A drive tray without power must show a lamp that sits on the backplane behind it. This part brings the light forward. In mm: x right and z up from the tray's centre, y back from the front face of its body; the cap with the window stands before that face.

- Lamp: x −38.55, z 2.7, just behind y 212.
- Front window: x −37.6, z 5, 1.7 × 2, reached from behind at y −6.6.
- Steel side wall: outer face x −37.9, behind y 63.5, 0.6 thick; a 1.2 hole at y 78 and a slot of that height at y 188, both z 2.7, can hold the part until a rail covers it.
- Rail channel: 1.35 deep from that face, 1.8 high.
- Spring tips press in to x −36.1 at y 42–44, z 0.6–5.2.
- A second such part runs 2.4 below in the rail.
- V-0 plastic; 200,000 a year.

Light has to travel 218 mm and sidestep a spring, so a solid clear bar with gentle bends is used. It is PC V0, injection moulded and polished.

The section is 1.3 × 1.6, which fills the rail's channel with 0.05 and 0.1 of play and leaves room for the pipe below. From the lamp it runs straight to about y 60, steps inward to x −35.1 past the spring tips, then out to the window; between y 42 and 34 it also rises from z 2.7 to 5. Every bend has a 12 inside radius, at least seven times the thickness, to keep the light in.

Two pegs, 1.3 across and 0.55 long, press into the wall's 1.2 hole and slot. They stay within the sheet's thickness, so they do not touch what lies inside. Such a long, thin section is hard to fill, and its moulding has to be tested.

CAD program (FreeCAD, mm):

```python
"""Fault pipe."""

import math

import FreeCAD as App
import Part
from FreeCAD import Vector

WIDTH, HEIGHT, LENGTH = 80, 16, 212
SIDE, TOP = WIDTH / 2, HEIGHT / 2
PLAY = 0.1
SHEET = 0.6
PAN_IN = 37.3
PAN_OUT = PAN_IN + SHEET
NOSE_TO = 33.5
PIPE_W, PIPE_H, PIPE_TIP, PIPE_END = 1.3, 1.6, -6.6, LENGTH - 1
PIPE_PEG = 1.3
PEG_YS = (78, 188)
LAMP_X, LAMP_Z, PIPE_X = -37.6, 5, -PAN_OUT - PIPE_W / 2
PIPE_RISE, PIPE_R, BYPASS_X = (34, 42), 12, -35.1  # they swerve round the tips of the pressed fingers
PIPE_WAY = [(LAMP_X, PIPE_TIP), (LAMP_X, NOSE_TO), (BYPASS_X, 41), (BYPASS_X, 46), (PIPE_X, 60), (PIPE_X, PIPE_END)]
FAULT_PIPE = (LAMP_Z, 2.7)


def bent(path, normal, thickness, radius):
    """A band of even thickness along a middle line, with that radius inside its bends."""
    half = thickness / 2
    edges = []
    last = None
    # up the right side of the path, then back down the other
    for points in (path, path[::-1]):
        normals = [(b - a).normalize().cross(normal) for a, b in zip(points, points[1:])]
        start = points[0] + normals[0] * half
        if last is None:
            first = start
        else:
            edges.append(Part.LineSegment(last, start).toShape())
        last = start
        for corner, n0, n1 in zip(points[1:], normals, normals[1:]):
            turn = math.copysign(radius + half, n0.cross(n1).dot(normal))  # positive to the left
            centre = corner - (n0 + n1) * (turn / (1 + n0.dot(n1)))
            a, m, b = [centre + n * (turn + half) for n in (n0, (n0 + n1).normalize(), n1)]
            edges.append(Part.LineSegment(last, a).toShape())
            edges.append(Part.Arc(a, m, b).toShape())
            last = b
        end = points[-1] + normals[-1] * half
        edges.append(Part.LineSegment(last, end).toShape())
        last = end
    edges.append(Part.LineSegment(last, first).toShape())
    return Part.Face(Part.Wire(edges))


def light_pipe(lamp_z, rail_z):
    rise_way = [(PIPE_TIP, lamp_z), (PIPE_RISE[0], lamp_z), (PIPE_RISE[1], rail_z), (PIPE_END, rail_z)]
    rise = bent([Vector(0, y, z) for y, z in rise_way], Vector(1, 0, 0), PIPE_H, PIPE_R)
    rise = rise.translated(Vector(-SIDE, 0, 0)).extrude(Vector(2 * SIDE, 0, 0))
    step = bent([Vector(x, y, 0) for x, y in PIPE_WAY], Vector(0, 0, 1), PIPE_W, PIPE_R)
    step = step.translated(Vector(0, 0, -TOP)).extrude(Vector(0, 0, 2 * TOP))
    pegs = []
    peg_r, shank = PIPE_PEG / 2, SHEET - PLAY / 2 - PLAY
    for y in PEG_YS:
        pegs.append(Part.makeCylinder(peg_r, shank, Vector(-PAN_OUT, y, rail_z), Vector(1, 0, 0)))
        pegs.append(Part.makeCone(peg_r, peg_r - PLAY, PLAY, Vector(-PAN_OUT + shank, y, rail_z), Vector(1, 0, 0)))
    return rise.common(step).multiFuse(pegs).removeSplitter()


result = light_pipe(*FAULT_PIPE)
Part.show(result)
```
